Design the contact that a delivery robot presses against its charging dock. Each robot has two, so we need 600 a year.

The contact lies level in a recess 1.5 mm deep in a plastic block, and must stand at least 1 mm proud of it. The recess will be cut to your outline. From the contact's middle, the block has 4.5 mm holes at x = ±24 for M4 studs, which hold the contact and take the cable lug behind. The second contact's centre line is 18 mm away; keep at least 5 mm of air between them.

It carries 4.5 A at 29.2 V. The robot may arrive 30 mm to either side and 4 mm high or low, and the dock's contact slides a little on each visit. Spilt drinks and cleaning cloths reach the face.

Docking error sets the outline. At 80 x 12 mm with round ends, the strip has full width out to 34 mm each side, and 6 mm above and below its centre line. That covers errors of 30 and 4 mm. Between the two strips 6 mm of air remains.

I choose C260 brass: it conducts well, doesn't rust, and can be used bare, where a coating would wear through. At 3 mm thick it fills the 1.5 mm recess and stands 1.5 mm proud. Even beside a stud hole the section is 8 x 3 = 24 mm², so 4.5 A is only 0.19 A/mm².

The outline is laser-cut. The two 4 mm holes at x = ±24 are drilled in a jig, because the pressed-in studs need a truer hole than the laser leaves. They sit 6 mm from the long edges, where an M4 press-in stud normally wants about 7.2 mm, so press them with the strip in a close-fitting steel nest that keeps its edges from bulging. Tumbling takes off the burrs that would scratch the dock.

The model, in FreeCAD:

```python
"""Charging strip."""

import FreeCAD as App
import Part
from FreeCAD import Vector

PLATE = 3
STRIP = (80, 12)
STRIP_STUD = 24


def holes(shape, d, points, depth=60):
    """Round holes through whatever lies within depth of the plane."""
    tools = [Part.makeCylinder(d / 2, 2 * depth, Vector(x, y, -depth)) for x, y in points]
    return shape.cut(tools)


def make_charging_strip():
    length, width = STRIP
    r = width / 2
    x = length / 2 - r
    outline = Part.Wire([
        Part.makeLine(Vector(-x, -r, 0), Vector(x, -r, 0)),
        Part.Arc(Vector(x, -r, 0), Vector(x + r, 0, 0), Vector(x, r, 0)).toShape(),
        Part.makeLine(Vector(x, r, 0), Vector(-x, r, 0)),
        Part.Arc(Vector(-x, r, 0), Vector(-x - r, 0, 0), Vector(-x, -r, 0)).toShape(),
    ])
    strip = Part.Face(outline).extrude(Vector(0, 0, PLATE))
    return holes(strip, 4, [(-STRIP_STUD, 0), (STRIP_STUD, 0)])


result = make_charging_strip()
Part.show(result)
```
